Between a plastic gear and a steel shaft in a small robot's drive sits a hub that must pass 0.22 N m when the motor stalls and fix the gear's place along the shaft. From the hub's inner face, outward positive, the gear surrounds it with a hexagon socket 9.1 mm across flats up to 2.6 mm, a bearing flange stands at 5.3 mm, and the shaft is a hexagon 2.6 mm across flats and 3 mm over its corners. It must be possible to release it with a small key from the side, and 4,000 are needed a year.

A round 3.05 mm bore slides over the shaft's corners, and an M2.5 set screw bears on one flat. At stall the flat pushes back near its edge, 0.75 mm from the axis: 220 / 0.75 = 290 N. Threads in plastic would strip in time, so the hub is brass C360, with about 2.8 mm of thread in use.

It is turned from 9 mm hexagon bar, so the stock's own flats drive the gear. It is 5.2 mm long, which leaves 0.1 mm to the bearing flange.

The screw's axis is 3.4 mm from the inner face. Its thread is partly behind the gear's rim, but the key's socket is clear of it. A 3 mm screw ends 0.2 mm below the hub's flat. The hole is tapped right through.

Both ends are chamfered to 9.6 mm, so the corners enter the socket easily, and the outer end of the bore is countersunk.

The part in FreeCAD (millimetres):

```python
"""Gear hub."""

import math

import FreeCAD as App
import Part
from FreeCAD import Vector

LEAD_IN = 0.3
GEAR_HUB_FLATS = 9
GEAR_HUB_L = 5.2
GEAR_HUB_BORE = 3.05
SET_SCREW_D = 2.5
SET_SCREW_AT = 3.4
GEAR_HUB_END = 9.6

Z_AXIS = Vector(0, 0, 1)


def section(points):
    """A turned or moulded section of (radius, z) points, ready to revolve."""
    corners = [Vector(r, 0, z) for r, z in points]
    return Part.Face(Part.makePolygon(corners + corners[:1]))


def chamfered_bar(radius, end, length):
    """What is left of a bar when both ends are turned to a face of radius end."""
    cut = radius - end
    return section([(0, 0), (end, 0), (radius, cut), (radius, length - cut), (end, length), (0, length)])


corner_radius = GEAR_HUB_FLATS / 2 / math.cos(math.radians(30))
corners = [
    Vector(corner_radius * math.cos(math.radians(60 * i)), corner_radius * math.sin(math.radians(60 * i)), 0)
    for i in range(6)
]
hub = Part.Face(Part.makePolygon(corners + corners[:1])).extrude(Vector(0, 0, GEAR_HUB_L))

# the bar's seam is turned to the middle of a flat, clear of the chamfered corners
bar = chamfered_bar(GEAR_HUB_FLATS * 0.6, GEAR_HUB_END / 2, GEAR_HUB_L).revolve(Vector(0, 0, 0), Z_AXIS, 360)
hub = hub.common(bar.rotated(Vector(0, 0, 0), Z_AXIS, 30))

hub = hub.cut(Part.makeCylinder(GEAR_HUB_BORE / 2, GEAR_HUB_L + 2, Vector(0, 0, -1)))
hub = hub.cut(
    Part.makeCone(GEAR_HUB_BORE / 2, GEAR_HUB_BORE / 2 + LEAD_IN, LEAD_IN, Vector(0, 0, GEAR_HUB_L - LEAD_IN))
)
hub = hub.cut(
    Part.makeCylinder(SET_SCREW_D / 2, 2 * GEAR_HUB_FLATS, Vector(0, GEAR_HUB_FLATS, SET_SCREW_AT), Vector(0, -1, 0))
)  # tapped through

result = hub
Part.show(result)
```
